A toy quadcopter needs a ladybug's back that covers its electronics and comes off by hand, without tools. Take as datum the aircraft's centre at the height of the lower rim, x forward. Four 3 mm square booms leave at 45° to x, with their axis 4 mm above the rim, and they are all it can hold on to. Inside, the booms' clamps reach 29 mm out and 10 mm above the rim, a 36 mm square board lies with its top at 9 mm, an aerial rises to 15.3 mm, and a finger of the frame reaches 42 mm forward, its end up to 4 mm above the rim; the canopy must not seat back to front on it. Propellers of 67.5 mm radius turn about axes 111 mm out along the booms, and their wash should miss the canopy. The gift box leaves 40 mm above the rim. Every gram costs flight time. The shop makes 200,000 a year and has no trim dies.

Weight settles the process: PVC film, vacuum formed to a mean wall of 0.3 mm, comes to about 3 g, where a 1 mm moulded shell would be 8 g. The dome has about 1.7 times the area of its plan and the film thins as it stretches, so it must start at 0.5 mm.

The shape is two domes turned about one axis, a body and a head, which leave a shallow crease between them. It is 85 mm long, 67 mm wide and 31 mm high. That axis lies 2.5 mm below the rim, so even the lowest wall leans in by about 4° and the film lifts off its tool.

The body reaches 44.5 mm forward but only 40.5 mm back, so the 42 mm finger fits the head and blocks the tail. In plan the canopy clears the propeller circles by about 3 mm.

Each boom has a keyhole, routed because there is no trim die. A 4.3 mm hole sits round the boom. Below it a 4 mm hole opens through the rim as a lead-in. The waist between them is 2.3 mm, so the film snaps over the 3 mm boom.

The model, in CadQuery:

```python
"""Canopy."""

import cadquery as cq

BOOM_Z = 29
HEADING = 225
CANOPY_Z, CANOPY_AXIS, CANOPY_WALL = 25, -2.5, 0.3
BODY_X, BODY_HALF, BODY_R = 2, 42.5, 33.5
FACE_X, FACE_HALF, FACE_R = 26, 18.5, 25.8
KEYHOLE_D, MOUTH_D, MOUTH_DROP = 4.3, 4, 3.45  # the waist between the two holes snaps over the boom
FAR = 50  # past any small piece


def dome(inset):
    """Body and head, whole, this far inside the canopy's skin."""
    profile = (
        cq.Sketch()
        .push([(BODY_X, 0)])
        .ellipse(BODY_HALF - inset, BODY_R - inset)
        .reset()
        .push([(FACE_X, 0)])
        .ellipse(FACE_HALF - inset, FACE_R - inset)
        .reset()
        .push([(0, -FAR)])
        .rect(4 * FAR, 2 * FAR, mode="s")
        .reset()
        .clean()
    )
    return (
        cq.Workplane("XZ", origin=(0, 0, CANOPY_AXIS))
        .placeSketch(profile)
        .revolve(360, (0, 0), (1, 0))
    )


BOOM_ANGLES = [90 * k - HEADING for k in range(4)]  # the booms' directions, in degrees from x forward
KEYHOLES = ((KEYHOLE_D, BOOM_Z - CANOPY_Z), (MOUTH_D, BOOM_Z - CANOPY_Z - MOUTH_DROP))


def make_canopy():
    upper = cq.Workplane("XY").box(4 * FAR, 4 * FAR, FAR, centered=(True, True, False))
    canopy = dome(0).cut(dome(CANOPY_WALL)).intersect(upper)
    for angle in BOOM_ANGLES[:2]:
        for d, z in KEYHOLES:
            hole = cq.Workplane("YZ").center(0, z).circle(d / 2).extrude(FAR, both=True)
            canopy = canopy.cut(hole.rotate((0, 0, 0), (0, 0, 1), angle))
    return canopy


result = make_canopy()
```
